A small gimbal motor rolls a survey camera. This plate holds the motor's fixed side and hangs it on two rubber dampers. From the roll axis, the motor offers four M3 threads on a 25 mm circle, on the level and upright lines, and needs its centre open; the dampers have M4 studs 6 mm long, 33 mm to each side. The dampers stand on the face away from the motor, where a recess 38 mm wide takes whatever projects from the middle. When the aircraft is checked at 8 g, each damper pushes back with 90 N along the axis. The yearly need is 120.

The plate has to be flat, stiff and threaded, so it is laser-cut from 3 mm 5052-H32 sheet, tumbled and then tapped. Three millimetres gives the M4 studs a little over four turns of thread and needs no nuts.

A 36 mm disc covers the motor's screws, whose heads reach 15.4 mm from the axis, and stays narrower than the 38 mm recess. Arms 16 mm wide run out to the dampers, one millimetre wider than the rubber.

An arm leaves the disc 16 mm from the axis, so the lever to the damper is 17 mm. The stress there is 90 x 17 / (16 x 3² / 6) = 64 MPa, about a third of the yield. Four 3.4 mm holes take the M3 screws, and a 10 mm hole keeps the motor's centre open.

CAD program (build123d, mm):

```python
"""Motor plate."""

from build123d import *

CRADLE_T = 3
GIMBAL_BASE_PCD = 25
BUFFER = (15, 10)
BUFFER_Y = 33
CUT = Mode.SUBTRACT


def spots(d, *centres):
    with Locations(*centres):
        Circle(d / 2, mode=CUT)


def cross(pcd):
    return [(pcd / 2, 0), (0, pcd / 2), (-pcd / 2, 0), (0, -pcd / 2)]


def buffer_plate(hub, t, *holes):
    with BuildPart() as plate:
        with BuildSketch(Plane.YZ):
            SlotCenterToCenter(2 * BUFFER_Y, BUFFER[0] + 1)
            Circle(hub / 2)
            spots(4, (BUFFER_Y, 0), (-BUFFER_Y, 0))  # M4
            for d, centres in holes:
                spots(d, *centres)
        extrude(amount=t)
    return plate.part


result = buffer_plate(36, CRADLE_T, (3.4, cross(GIMBAL_BASE_PCD)), (10, [(0, 0)]))
```
